A shuffling toy robot pushes itself along on wheels that roll forward and lock backward. It has four, so 400,000 a year. The wheel turns together with a 2 mm steel axle, knurled over its middle 14 mm, which runs in two ribs with 18.4 mm between their inner faces. The opening in the sole is 17.9 mm wide. A soft tyre, 12 mm wide and 16 mm outside, with a relaxed bore of about 12 mm, is stretched on from one end.

Measured from the wheel's middle, a pawl with a 3 mm blade drops in from 5.6 to 8.6 mm on the other side, and its hook reaches down to about 4.5 mm from the axis. The tread pushes with up to 5 N. No more than 5 mm of ground may be lost before the wheel locks, and the tyre must not rub on the sole.

Lost ground sets the number of teeth: 12 teeth on a 16 mm tyre give 50.3 / 12 = 4.2 mm at most. The ratchet is moulded in one piece with the wheel, so no joint lies between rim and teeth. 5 N at the tread makes about 8 N on a tooth at 5 mm radius, which is light for acetal, and acetal also slides well on the sole.

The wheel is 17.6 mm long, 0.15 mm a side less than the opening. The tyre's seat is 12.6 mm long for a 12 mm tyre. With the tyre pushed up to the 14 mm flange, the rim stands 0.6 mm proud and takes the side thrust, so no rubber touches the sole.

The seat is about 12.2 to 12.5 mm across and keeps the tyre stretched. A ring-shaped hollow between hub and rim avoids a thick section under the tyre. It ends at the flange, so the ratchet stays solid: 3.2 to 4.3 mm from bore to teeth, against about 1.5 mm in the rim. That end cools last, and needs the gate near it and a long enough holding time, or it gets voids and sink marks. The bore grips the axle at 1.95 mm over the middle 5.8 mm and is relieved beyond.

CAD program (build123d, mm):

```python
"""Wheel."""

import math
from build123d import *

DRAFT = math.tan(math.radians(0.7))  # relief of the bore
UP = (Plane.XY, 1)
SPINDLE_D = 2
PRESS = 0.05
WHEEL_L = 17.6
TYRE_BORE = 12.3
TYRE_SEAT = 12.6
RATCHET_TEETH = 12
RATCHET_R = 5.5
RATCHET_ROOT = 4.4


def outline(steps, grow=0.0):
    """The sketch of a closed chain of lines and arcs, larger all round by grow."""
    chain = [(p, k == 0 and isinstance(step[0], tuple)) for step in steps for k, p in enumerate(step if isinstance(step[0], tuple) else [step])]
    if chain[0][0][0] == 0:
        chain += [((-u, z), on_arc) for (u, z), on_arc in chain[-2:0:-1]]
    elif chain[-1] == chain[0]:
        chain.pop()
    points = [Vector(p) for p, _ in chain]
    turn = math.copysign(1, sum(a.cross(b).Z for a, b in zip(points, points[1:] + points[:1])))
    normals = [(b - a).normalized().cross(Vector(0, 0, turn)) for a, b in zip(points, points[1:] + points[:1])]
    points = [p + (normals[k - 1] + normals[k]) * (grow / (1 + normals[k - 1].dot(normals[k]))) for k, p in enumerate(points)]
    with BuildSketch() as sketch:
        with BuildLine():
            add([ThreePointArc(points[k - 1], points[k], points[(k + 1) % len(chain)], mode=Mode.PRIVATE) if on_arc else Line(points[k - 1], points[k], mode=Mode.PRIVATE)
                 for k, (_, on_arc) in enumerate(chain) if on_arc or not chain[k - 1][1]])
        make_face()
    return sketch.sketch


def prism(side, sketch, w0=-0.3, w1=45, draft=0.0):
    """A sketch on the side's plane, here the wheel's middle, drawn out from w0 to w1; with draft it narrows on the way."""
    solids = []
    for face in sketch.faces():
        face = face if face.normal_at().Z > 0 else -face
        high = abs(w1 - w0)
        solid = Solid.extrude_taper(face, (0, 0, high), math.degrees(math.atan(draft))) if draft else Solid.extrude(face, (0, 0, high))
        solid = solid if side[1] * (w1 - w0) > 0 else solid.mirror(Plane.XY)
        solids.append(solid.moved(side[0].offset(side[1] * w0).location))
    return Part(solids)


def turned(profile, place=Location()):
    """A profile of (radius, height) points, revolved about the Z of a place."""
    face = Face(Wire.make_polygon([(0.6 * r, 0.8 * r, h) for r, h in profile]))
    return Solid.revolve(face, 360, Axis.Z).moved(place)


def bore(d, low, high, grip=None):
    """A hole along Z with a lead-in at each end. With grip it fits only between those heights, and is relieved with draft from there."""
    start, end = grip or (low + 0.3, high - 0.3)
    lead = lambda z, stop, way: [(d / 2 + 0.2, z + 0.3 * way), *([(d / 2 + 0.2 + DRAFT * abs(stop - z), stop)] if abs(stop - z) > 0.4 else [])]
    return turned([(0, low), *lead(start, low, -1)[::-1], (d / 2, start), (d / 2, end), *lead(end, high, 1), (0, high)])


end, flange = WHEEL_L / 2, TYRE_SEAT - WHEEL_L / 2
teeth = [(r * math.sin(a), r * math.cos(a)) for k in range(RATCHET_TEETH) for a in [(2 * k + 0.02) * math.pi / RATCHET_TEETH] for r in (RATCHET_R, RATCHET_ROOT)]
with BuildPart() as wheel:
    add(turned([(0, -end), (2.3, -end), (2.45, flange - 0.3), (4.55, flange - 0.3), (4.7, -end), (TYRE_BORE / 2 - 0.45, -end), (TYRE_BORE / 2 - 0.05, 0.6 - end),
                (TYRE_BORE / 2 + 0.09, flange), (7, flange), (7, flange + 1.4), (0, flange + 1.4)]))
    add(prism(UP, outline(teeth), flange + 1.4, end))
    add(bore(SPINDLE_D - PRESS, -end, end, (-2.9, 2.9)), mode=Mode.SUBTRACT)

result = wheel.part
```
